Wires run through the middle of a robot joint, and this part keeps them off a motor shaft that spins round them at up to 4,800 rpm. It is bonded into the slow output hub, in a seat of 9.35 mm bore and 13.5 mm depth. From the floor of that seat, a seal with a lip for a 10 mm shaft sits at 40.5 to 43.5 mm. The spinning shaft's 11 mm bore runs on to 94 mm, and a fixed circuit board begins at 95.5. The part goes in from the board's end, through shaft and seal, before the board is fitted. Its wire bundle is 4.4 mm thick, and the hub's own wire way is 8 mm. The output turns at 30 rpm. We use 2,000 a year.

The tube has to be thin, straight and smooth inside. Drawn 6061-T6 tube of 10 x 8 mm gives all that from stock, so only its ends need turning and only its outside needs a finish.

The 10 mm outside is the size for the seal's lip and leaves 0.5 mm to the spinning bore all round. The lip rubs on it at 2.5 m/s, and bare 6061-T6 is too soft for that: it has about 95 HB, where a rubber lip wants over 400, so it would wear a groove and leak. The outside is therefore hard anodised 0.04 mm thick, to at least 450 HV or about 425 HB, and then polished to Ra 0.4 µm where the lip runs. Half of that coat grows outward, so the tube is first ground to 9.96 mm, to finish at 10. The neck is masked to keep its size, and the bore is plugged to stay smooth. The 8 mm bore matches the hub's way, so the wires meet no step. At 95 mm long the tube stops 0.5 mm short of the board.

It is held at one end only, so the first 20 mm are turned down to 9.3 mm. That fits the hub's seat with 0.05 mm for adhesive. It also lets the glued end pass the seal without wiping adhesive on the lip. Small chamfers at both ends protect lip and wires. They are 0.3 mm, except in the bore at the glued end. The wall there is only 0.65 mm, and 0.3 mm both outside and inside would leave an edge of 0.05 mm, which is sharp and easily bent. The bore's chamfer there is therefore 0.1 mm, which leaves 0.25 mm.

The model, in CadQuery:

```python
"""Large cable tube. z = 0 is the seam of the joint: the glued end, on the floor of the hub's seat, is at z = -17.5, and the tube runs down to z = -112.5."""

import cadquery as cq

SEAM = 0.5
BEARING_W, SEAL_W = 10, 4
DISC_T = 2
FRONT_BEARING = (25, 32, 4)
TUBE_D = 10  # over the hard anodising, 0.04 thick, which is polished to Ra 0.4 where the seal's lip runs; neck and bore stay bare
TUBE_BORE = 8
TUBE_SEAT = 14
TUBE_NECK_D = 9.3
TUBE_NECK_L = 20
TUBE_NECK_EDGE = 0.1  # the bore's chamfer at the glued end, where the wall is thin
TUBE_EDGE = 0.3  # the chamfer on the other end edges
REAR_PLATE_T = 2
COIL_END_GAP = 1  # behind a motor's end windings
BRAKE_T = 11
STANDOFF_L = 4


class Drive:
    """One size of drive. Its stations are depths behind the seam of its joint."""

    def __init__(self, neck_l, cup_l, boss_t, gear_w, cam_dish, coil_l, stack_l):
        self.cap_front = neck_l + SEAM
        self.bearing_front = self.cap_front + SEAL_W
        self.bearing_back = self.bearing_front + BEARING_W
        self.cup_front = self.bearing_back + DISC_T
        self.gear_front = self.cup_front + cup_l
        self.gear_back = self.gear_front + gear_w
        self.ball_front = self.gear_back - cam_dish + 2
        self.ball_back = self.ball_front + FRONT_BEARING[2]
        self.stack_front = self.ball_back + 0.5 + coil_l
        self.stack_back = self.stack_front + stack_l
        self.carrier_back = self.stack_back + coil_l + COIL_END_GAP
        self.brake_front = self.carrier_back + REAR_PLATE_T
        self.board_front = self.brake_front + BRAKE_T + STANDOFF_L
        self.tube_front, self.tube_back = self.cup_front + boss_t - TUBE_SEAT, self.board_front - SEAM


LARGE = Drive(neck_l=11, cup_l=24, boss_t=4, gear_w=10, cam_dish=2, coil_l=5, stack_l=19)


def tube_profile(s):
    """(radius, z) around the wall of the tube: down the outside, then back up the bore."""
    front, back = -s.tube_front, -s.tube_back
    neck_end = front - TUBE_NECK_L
    neck_r, tube_r, bore_r = TUBE_NECK_D / 2, TUBE_D / 2, TUBE_BORE / 2
    outside = [
        (neck_r - TUBE_EDGE, front),
        (neck_r, front - TUBE_EDGE),
        (neck_r, neck_end),
        (tube_r, neck_end - (tube_r - neck_r)),
        (tube_r, back + TUBE_EDGE),
        (tube_r - TUBE_EDGE, back),
    ]
    inside = [
        (bore_r + TUBE_EDGE, back),
        (bore_r, back + TUBE_EDGE),
        (bore_r, front - TUBE_NECK_EDGE),
        (bore_r + TUBE_NECK_EDGE, front),
    ]
    return outside + inside


s = LARGE

tube = cq.Workplane("XZ").polyline(tube_profile(s)).close().revolve(360, (0, 0, 0), (0, 1, 0))

result = tube
```
